- Leads one gas from a needle valve on a cabinet's front panel down to a flow controller on the shelf behind it.
- Datum: the tube stop in the valve's fitting, which opens downwards. The controller's stop lies 149 mm further back and 200.8 mm lower, and its fitting opens towards the front.
- Both are 1/4 inch (6.35 mm) ferrule fittings that take in 15 mm of straight tube.
- Under one of the three valves stands an upright circuit board, from 69 to 173 mm below the datum and right in line with it. Its plugs and cables are on its back. One shape should serve all three valves.
- The front panel is piped on the bench and then pushed straight back into the cabinet, with this tube on it.
- Hydrogen, nitrogen or argon at 0.3 MPa; proof test 2.5 MPa. The bore must stay clean.
- 300 a year.

A straight drop from the valve would run into the circuit board, so the tube steps back first. From the valve it goes 38 mm down, 70 back, 162.8 down and 79 back.

- The first level run passes 28 mm above the board. The long drop then leaves 66 mm behind the board for plugs and cables.
- The last leg points straight back, the way the panel is pushed, so it slides into the controller's fitting by itself.
- All three bends have a 14.3 mm radius, so one bending tool makes them. The end legs keep 23.7 and 64.7 mm straight, more than the 15 mm that the ferrules take.

The tube is 304, 6.35 mm outside with a 0.9 mm wall, bent from a 331 mm length and passivated. In the proof test its wall bears 2.5 × 4.55 / (2 × 0.9) = 6.3 MPa. One piece without joints leaves only the two fittings to leak.

The part in OpenSCAD (millimetres):

```openscad
// Feed tube.

$fn = 96;

T15 = 1.52;
GAS_D = 610;
SHELF_Z = 488;
VALVE_Z = 723;
VALVE_SIDE = 19;
VALVE_FLAT = 13;
// 1/4 inch tube
GAS_TUBE = 6.35;
GAS_WALL = 0.9;
GAS_BEND = 14.3;
TUBE_STOP = 7;
MFC_Y = -90;
MFC_L = 124;
MFC_AXIS = 12.7;
MFC_SOCKET = 15;
FEED_DROP = 38;
FEED_BACK = 70;
SHELF_TOP = SHELF_Z + T15;

function total(moves, k) = k == 0 ? [0, 0, 0] : total(moves, k - 1) + moves[k - 1];

// The corners of a line that starts at the origin.
function legs(moves) = [for (k = [0 : len(moves)]) total(moves, k)];

function unit(v) = v / norm(v);

// Positions and directions around a right-angled bend at corner p, from direction a to b.
function bend(p, a, b, radius, steps) = [
    for (i = [0 : steps])
        let (t = 90 * i / steps)
        [p + radius * (b - a + a * sin(t) - b * cos(t)), a * cos(t) + b * sin(t)]
];

// Circle of points across the line at station s = [position, direction].
function ring(s, r) =
    let (side = [1, 0, 0], up = cross(side, s[1]))
    [for (k = [0 : $fn - 1])
        let (u = 360 * k / $fn)
        s[0] + r * (cos(u) * side + sin(u) * up)];

// Round tube along the points, which lie in the YZ plane with right-angled corners.
module bent_tube(points, d, wall, radius) {
    last = len(points) - 1;
    dirs = [for (i = [0 : last - 1]) unit(points[i + 1] - points[i])];
    stations = [
        [points[0], dirs[0]],
        for (i = [1 : last - 1])
            each bend(points[i], dirs[i - 1], dirs[i], radius, $fn / 4),
        [points[last], dirs[last - 1]]
    ];
    n = len(stations);

    // out along the outside, back along the bore
    skin = [
        for (i = [0 : n - 1]) each ring(stations[i], d / 2),
        for (i = [n - 1 : -1 : 0]) each ring(stations[i], d / 2 - wall)
    ];
    rings = 2 * n;
    polyhedron(
        points = skin,
        faces = [
            for (j = [0 : rings - 1], k = [0 : $fn - 1])
                let (j2 = (j + 1) % rings, k2 = (k + 1) % $fn)
                [j * $fn + k, j * $fn + k2, j2 * $fn + k2, j2 * $fn + k]
        ],
        convexity = 8
    );
}

FEED_LINE = legs([
    [0, 0, -FEED_DROP],
    [0, FEED_BACK, 0],
    [0, 0, SHELF_TOP + MFC_AXIS + FEED_DROP + VALVE_FLAT + TUBE_STOP - VALVE_Z],
    [0, MFC_Y - MFC_L / 2 + MFC_SOCKET + GAS_D / 2 - VALVE_SIDE - FEED_BACK, 0]
]);

bent_tube(FEED_LINE, GAS_TUBE, GAS_WALL, GAS_BEND);
```
